This is the upper skin of an indoor robot, 100 a year, with no hardened moulds. Heights are from the floor, lengths from the robot's middle. It laps over a lower shell that is 445 x 695 mm at 190 mm height, leans in 1° and ends at 202 mm. The middle deck, a plate of 441 x 691 mm, lies on top of that, up to 206 mm. Ahead of 141 mm forward nothing may hang below 202 mm, where a lidar looks out. A tray well meets it from below round an opening 344 mm long, with the rim at 418 mm. The arm's foot, 106 mm square with four corner lugs, stands at 450 mm, 166 mm back. It also takes a 64 x 66 mm camera pocket in front at 323 mm, a 214 x 144 mm switch panel behind at 355 mm, on four M4 inserts 200 x 130 mm apart, and a 22 mm stop button on the left at 410 mm, 70 mm back. The tray's 8 mm drain tube comes out on the left at 389 mm, 60 mm forward, and a light bar on each side sends its wires in at 201.5 mm, 10 mm back. Buttons stand 36 mm proud, and must stay within 237 mm sideways and 354 mm to the rear.

A skin this large, without hardened moulds, points to vacuum-formed ABS. I form it into a hollow tool, which shapes the visible outside and lets the sheet shrink away from it. The walls lean in 1° and the formed edges are rounded.

The buttons decide the hollows. A scoop in each side puts the wall about 196 mm out, so the left button ends at 232 mm. A recess behind brings the panel's button to 343 mm. Both have sloping ends and floors, so the part still lifts out of the tool.

The mean wall is 4.3 mm. That is too uneven for the lap, so the inside of the skirt is routed to a true size, which leaves 3 mm at its foot and 1.8 mm of air to the lower shell. In front the skirt is cut off at 202 mm for the lidar. The openings for tray, foot, camera and panel are routed too, with 1 mm round the foot.

The part in build123d (millimetres):

```python
"""Upper shell."""

import functools
import math
from collections import defaultdict, namedtuple
from build123d import *

DRAFT = 1  # the upright walls lean in so that they leave the forming tool
BODY_W, BODY_L, BODY_R = 450, 700, 80  # at the foot of the lower shell
WAIST_Z = 202
SLOT_Y = -141
UPPER_WALL = 4.3
UPPER_EDGES = ((3, 6.6), (6.5, 2.7))
TRIM_STOCK = 10
SKIRT_Z, SKIRT_OUT = 190, 2.3  # the upper shell laps over the lower one
SKIRT_WALL, REBATE_Z = 3, 209  # its inside is routed up to here: it passes the lower shell by 1.8 a side and the middle deck by 3.8
TRAY_Z, RIM_Z, DECK_Z, RIM_W = 390, 418, 450, 17
STEP_Y0, STEP_Y1, TRAY_BACK = 42, 60, 13
TRAY_CORNER = 6
TRAY_KNEE = 8
TRAY_FLOOR_T = 3
TRAY_SPACER = (8, 2)
TRAY_SEAT_Z = TRAY_Z - TRAY_FLOOR_T - TRAY_SPACER[1]
DRAIN = (8, 1, 23)
DRAIN_Y = -60
DRAIN_Z = TRAY_SEAT_Z + 4.2
SCOOP_Y, SCOOP_L, SCOOP_X, SCOOP_RUN, SCOOP_Z = 5, 246, 199, 27, 249  # middle, length and place of its back wall; run of its slopes; its floor
RECESS_W, RECESS_Y, RECESS_RUN, RECESS_Z = 236, 307, 45, 262
ROUTED_R = 3.5  # corners of the routed openings
WINDOW_W = 60
WINDOW_H = 62
WINDOW_Z = 323
POCKET_WALL = 2
PANEL, PANEL_Z, PANEL_RIM = (214, 144, 2), 355, 14  # service panel
PANEL_SCREWS = [(x, y) for x in (-100, 100) for y in (-65, 65)]
PANEL_HOLE = 22.3
SIDE_STOP_Y, SIDE_STOP_Z = 70, 410  # the second stop button stands out of the left scoop, behind the tray
GLUE = 0.1
LIGHT_Y = 10
LIGHT_Z = 199
LIGHT_LEAD = 2.5
ARM_Y = 166
FOOT_SQUARE = 106
FOOT_PCD = 132
LUG_R = 9.5
LUG_BLEND = 6
X, Y, Z = Vector(1, 0, 0), Vector(0, 1, 0), Vector(0, 0, 1)
LEAN = math.tan(math.radians(DRAFT))


def frame(origin, x, z):
    return Plane(origin, x_dir=x, z_dir=z).location


def point(place, x=0, y=0, z=0):
    return (place * Pos(x, y, z)).position


def way(place, x=0, y=0, z=1):
    return point(place, x, y, z) - place.position


def circle(pcd, n, start=0):
    return [(pcd / 2 * math.cos(a), pcd / 2 * math.sin(a)) for a in (math.radians(start + 360 * k / n) for k in range(n))]


def on(place, spots, z=0):
    return [place * Pos(x, y, z) for x, y in spots]


def wall_frame(out, half, z0, z):
    """On a drafted wall that looks along out and stands at half at height z0: z out of the wall, y up it."""
    return frame(out * (half - (z - z0) * LEAN) + Z * z, Z.cross(out), out + Z * LEAN)


WINDOW = wall_frame(-Y, BODY_L / 2 + SKIRT_OUT, SKIRT_Z, WINDOW_Z)
SERVICE = wall_frame(Y, RECESS_Y, RECESS_Z, PANEL_Z)
SIDE_STOP = Pos(0, SIDE_STOP_Y, 0) * wall_frame(X, SCOOP_X, SCOOP_Z, SIDE_STOP_Z)
DRAIN_AT = frame((wall_frame(X, SCOOP_X, SCOOP_Z, DRAIN_Z).position.X, DRAIN_Y, DRAIN_Z), Y, X)
LIGHTS = [wall_frame(X * s, BODY_W / 2 + SKIRT_OUT, SKIRT_Z, LIGHT_Z) * Pos(s * LIGHT_Y, 0, 0) for s in (1, -1)]
FOOT = Pos(0, ARM_Y, DECK_Z)
Bore = namedtuple("Bore", "at along d depth through tap tap_depth sink seat ream", defaults=(0, 0, 0, None, 0))


def plain(places, d, depth, through=True):
    """Holes that go down from each place, against its z."""
    return [Bore(p.position, way(p, z=-1), d, depth, through) for p in places]


def section(profile):
    """A half section for revolving, from (r, z) corners; a third number is a chamfer."""
    with BuildSketch(Plane.XZ) as half:
        Polygon(*broken(profile), align=None)
    return half.sketch


def broken(profile):
    corners = []
    for before, here, after in zip(profile[-1:] + profile, profile, profile[1:] + profile[:1]):
        for other in (before, after) if len(here) > 2 else ():
            part = here[2] / math.dist(here[:2], other[:2])
            corners.append((here[0] + (other[0] - here[0]) * part, here[1] + (other[1] - here[1]) * part))
        if len(here) == 2:
            corners.append(here)
    return corners


def turned(profile):
    with BuildPart() as piece:
        revolve(section(profile), Axis.Z)
    return piece.part


@functools.cache
def cutter(d, depth, through, tap, tap_depth, sink, seat, ream):
    """What drill, tap, reamer and countersink take out, with z along the hole. Threads are plain, at the major diameter."""
    r, past = (tap or ream or d) / 2, 0.6
    mouth = [(sink / 2, -past), (sink / 2, 0), (r, sink / 2 - r)] if sink else [(seat[0] / 2, -past), (seat[0] / 2, seat[1]), (r, seat[1])] if seat else [(r, -past)]
    step = [(r, tap_depth), (d / 2, tap_depth), (d / 2, depth)] if 0 < tap_depth < depth else [(r, depth)]
    end = [(r, depth + past), (0, depth + past)] if through else [*step, (0, depth + 0.3 * d)]
    return turned([(0, -past), *mouth, *end])


def drill(holes):
    add([Plane(h.at, z_dir=h.along).location * cutter(*h[2:]) for h in holes], mode=Mode.SUBTRACT)


def both_sides(corners):
    return [*corners, *((-x, y) for x, y in reversed(corners))]


LUGS = circle(FOOT_PCD, 4, 45)


def foot_outline(grow=0):
    with BuildSketch() as flat:
        Rectangle(FOOT_SQUARE + 2 * grow, FOOT_SQUARE + 2 * grow)
        with Locations(*LUGS):
            Circle(LUG_R + grow)
        fillet([v for v in flat.vertices() if abs(max(abs(v.X), abs(v.Y)) - FOOT_SQUARE / 2 - grow) < 0.01], LUG_BLEND)
    return flat.sketch


def plan(grow):
    """The body seen from above, so much larger all round than the foot of the lower shell."""
    with BuildSketch() as flat:
        RectangleRounded(BODY_W + 2 * grow, BODY_L + 2 * grow, BODY_R + grow)
    return flat.sketch


def drafted(sketch, z0, z1, draft=DRAFT):
    with BuildPart() as prism:
        extrude(Pos(0, 0, z0) * sketch, z1 - z0, taper=draft)
    return prism.part


def hollow(out, half, middle, length, run, z):
    """A scoop in the wall that looks along out, open at the top, with sloping ends and floor."""
    back = wall_frame(out, half, z, z) * Pos(middle, 0, 0)
    faces = []
    for grow in (0, run + 10):
        with BuildSketch(back * Pos(0, 0, grow)) as face:
            Polygon(*both_sides([(length / 2 + grow, -grow), (length / 2 + grow + 300 * LEAN, 300)]), align=None)
        faces.append(face.sketch.face())
    with BuildPart() as scoop:
        loft(faces, ruled=True)
    return scoop.part


def creases(form, sunken):
    """The sharp edges above a form's foot: the sunken ones, or the raised ones."""
    normals, foot = defaultdict(list), form.bounding_box().min.Z + TRIM_STOCK / 2
    for face in form.faces():
        for edge in face.edges():
            normals[edge].append(face.normal_at(edge @ 0.5))
    return [edge for edge, (a, b) in normals.items() if (edge @ 0.5).Z > foot and a.get_angle(b) > 5 and form.is_inside(edge @ 0.5 + (a - b) * 0.3) == sunken]


def tray_outline(grow):
    """The tray inside its rim, so much larger all round."""
    wide, waist, front = BODY_W / 2 - 2 - RIM_W + grow, SCOOP_X - 3 - RIM_W + grow, -BODY_L / 2 + 2 + RIM_W - grow
    knee = SCOOP_Y - SCOOP_L / 2 - 10.6 + 0.414 * grow
    with BuildSketch() as flat:
        Polygon(*both_sides([(wide, front), (wide, knee - wide + waist), (waist, knee), (waist, TRAY_BACK + grow)]), align=None)
        for y, radius in ((front, BODY_R - 2 - RIM_W + grow), (knee - wide + waist, TRAY_CORNER + grow), (knee, TRAY_KNEE - grow * (grow < TRAY_KNEE)), (TRAY_BACK + grow, TRAY_CORNER + grow)):
            fillet([v for v in flat.vertices() if abs(v.Y - y) < 0.01], radius)
    return flat.sketch


def upper_form(inset):
    """The outside of the upper shell or, one wall further in, its room."""
    step, slope = 0.585 * inset, 0.414 * inset  # an inset moves the corners of the step and of the 45 degree slopes
    with BuildPart() as form:
        add(drafted(plan(SKIRT_OUT + TRIM_STOCK * LEAN - inset), SKIRT_Z - TRIM_STOCK, DECK_Z - inset))
        with BuildSketch(Plane.YZ):  # the step from the deck down to the tray's rim
            low, high = RIM_Z - inset, 2 * DECK_Z - RIM_Z - inset
            Polygon((-BODY_L, low), (STEP_Y0 + step, low), (2 * STEP_Y1 - STEP_Y0 + step, high), (-BODY_L, high), align=None)
        extrude(amount=BODY_W, both=True, mode=Mode.SUBTRACT)
        for s in (1, -1):
            add(hollow(X * s, SCOOP_X - inset, s * SCOOP_Y, SCOOP_L + 2 * slope, SCOOP_RUN, SCOOP_Z - slope), mode=Mode.SUBTRACT)
        add(hollow(Y, RECESS_Y - inset, 0, RECESS_W + 2 * slope, RECESS_RUN, RECESS_Z - slope), mode=Mode.SUBTRACT)
        for sunken, radius in zip((True, False), UPPER_EDGES[inset > 0]):
            fillet(creases(form.part, sunken), radius)
    return form.part


def opening(width, height, radius=ROUTED_R):
    with BuildSketch() as flat:
        RectangleRounded(width, height, radius)
    return flat.sketch


def square_on(place, out):
    """The same spot on a drafted wall, looking level."""
    return frame(place.position, Z.cross(out), out)


WINDOW_CUT = (WINDOW_W + 2 * POCKET_WALL + 1.2, WINDOW_H + 2 * POCKET_WALL + 1.2)
PANEL_CUT = (PANEL[0] - 2 * PANEL_RIM, PANEL[1] - 2 * PANEL_RIM)


def upper_shell_holes():
    return (plain(on(SERVICE, PANEL_SCREWS), 5, UPPER_WALL) + plain([p * Pos(0, LIGHT_LEAD) for p in LIGHTS], 4, UPPER_WALL)
            + plain([DRAIN_AT], DRAIN[0] + 2 * GLUE, UPPER_WALL) + plain([SIDE_STOP], PANEL_HOLE, UPPER_WALL))


with BuildPart() as shell:
    add(upper_form(0))
    add(upper_form(UPPER_WALL), mode=Mode.SUBTRACT)
    split(bisect_by=Plane.XY.offset(SKIRT_Z), keep=Keep.TOP)
    with Locations((0, SLOT_Y, WAIST_Z)):  # the skirt stops at the lidar slot
        Box(2 * BODY_W, BODY_L, 30, align=(Align.CENTER, Align.MAX, Align.MAX), mode=Mode.SUBTRACT)
    extrude(FOOT * foot_outline(1), UPPER_WALL + 2, both=True, mode=Mode.SUBTRACT)
    extrude(Pos(0, 0, RIM_Z) * tray_outline(0), UPPER_WALL + 2, both=True, mode=Mode.SUBTRACT)
    extrude(plan(SKIRT_OUT - SKIRT_WALL), REBATE_Z, dir=Z, mode=Mode.SUBTRACT)
    extrude(square_on(WINDOW, -Y) * opening(*WINDOW_CUT), 2 * UPPER_WALL, both=True, mode=Mode.SUBTRACT)
    extrude(square_on(SERVICE, Y) * opening(*PANEL_CUT, 8), 2 * UPPER_WALL, both=True, mode=Mode.SUBTRACT)
    drill(upper_shell_holes())

result = shell.part
```
